A 250 W strip heater keeps condensation off the insulation in an outdoor switchgear cabinet. This part holds the heater and its guard upright beside the side wall. Positions count from the floor, the heater's seating plane and the middle of its length.

- The heater lies horizontally, 340 mm above the floor. Its feet span 310 mm and take M5 screws 145 mm to either side.
- The guard takes M5 screws 62 mm above and below the heater's axis. Its feet reach 72 mm above and below.
- Heater and guard weigh under 2 kg.
- The floor offers two M8 threads, 27 mm in front of the seating plane and 130 mm to either side.
- The side wall is 24 mm behind the seating plane, so nothing can be held there when a heater is replaced.
- A removable cable plate begins 67 mm in front. A control box begins 194 mm from the middle, toward the cabinet's front.
- A fixed conduit runs along the heater's side of the plate. It begins 46 mm in front and 34 mm above the floor.
- An M6 bolt must connect an earth wire near the floor.
- 300 a year.

Heater and guard need an upright face, and the only fixings are in the floor. An L folded from 3.04 mm steel joins the two. The upright is 340 mm long, which covers the heater's 310 mm feet, and 430 mm high, which ends 18 mm above the guard.

The foot points into the cabinet, where its bolts can be reached, and is 45 mm deep. It passes the conduit by 1 mm as the L is lowered in, and leaves 22 mm to the cable plate, which can still be lifted out. Its two 10 mm holes give the M8 bolts 1 mm of adjustment each way.

Behind the upright only 21 mm remain to the side wall. Four 7 mm holes therefore centre M5 weld nuts on the back, and heater and guard are screwed on from the front.

A 6.6 mm hole, 70 mm above the floor, takes the earth bolt. The plate is powder-coated after the nuts are welded on, with the threads masked. The earth bolt therefore needs toothed washers under its head and its nut, which bite through the coating.

CAD program (build123d, mm):

```python
"""Control plate."""

from itertools import pairwise
from build123d import *

LEAF = 0.76
THIN = 1.52
STRIP = 1.9
SHEET = 3.04
PLATE = 4.76
BAR = 6.35
BEND_R = {LEAF: 1.6, THIN: 1.6, STRIP: 2, SHEET: 3.2, PLATE: 5, BAR: 8}
CLEAR = {5: 5.5, 6: 6.6, 8: 9, 10: 11}
NUT_HOLE = {5: 7, 6: 8, 8: 10.5}  # centres a DIN 929 weld nut
PANEL_HOLE = 10
PLATE_EARTH = (-130, 70)
CONTROL_BOLTS = ((-27, -130), (-27, 130))
CONTROL_L, CONTROL_H, CONTROL_FOOT = 340, 430, 45
HEATER_Z, HEATER_SCREWS, GUARD_SCREWS = 340, ((-145, 0), (145, 0)), ((0, -62), (0, 62))
PY = (0, 1, 0)


def shifted(points, by):
    return [(u + by[0], v + by[1]) for u, v in points]


def at_x(x):
    return Plane.YZ.offset(x)


def at_y(y):
    return Plane.XZ.offset(-y)


def at_z(z):
    return Plane.XY.offset(z)


def folded(plane, points, t, radii=None):
    """Section of a folded sheet. The points follow one face; the metal lies to their left."""
    face = [Vector(p) for p in points]
    ways = [(b - a).normalized() for a, b in pairwise(face)]
    lefts = [Vector(-w.Y, w.X) for w in ways]
    back = [p + (m + n) * (t / (1 + m.dot(n))) for p, m, n in zip(face, lefts[:1] + lefts, lefts + lefts[-1:])]
    bends = list(zip(radii or [BEND_R[t]] * len(ways), (a.cross(b).Z > 0 for a, b in pairwise(ways))))
    with BuildSketch(plane) as sketch:
        with BuildLine():
            FilletPolyline(face, radius=[r + t if outer else r for r, outer in bends])
            FilletPolyline(back, radius=[r if outer else r + t for r, outer in bends])
            Line(face[0], back[0])
            Line(face[-1], back[-1])
        make_face()
    return sketch.sketch


def discs(plane, d, points=((0, 0),)):
    with BuildSketch(plane) as sketch:
        with Locations(*points):
            Circle(d / 2)
    return sketch.sketch


def cut(sketch, depth=20):
    extrude(sketch, depth, both=True, mode=Mode.SUBTRACT)


def holes(plane, d, points=((0, 0),), depth=20):
    cut(discs(plane, d, points), depth)


with BuildPart() as part:
    extrude(folded(at_y(-CONTROL_L / 2), [(-CONTROL_FOOT, 0), (SHEET, 0), (SHEET, CONTROL_H)], SHEET), CONTROL_L, PY)
    holes(at_z(0), PANEL_HOLE, CONTROL_BOLTS)
    holes(at_x(0), NUT_HOLE[5], shifted(HEATER_SCREWS + GUARD_SCREWS, (0, HEATER_Z)))
    holes(at_x(0), CLEAR[6], [PLATE_EARTH])

result = part.part
```
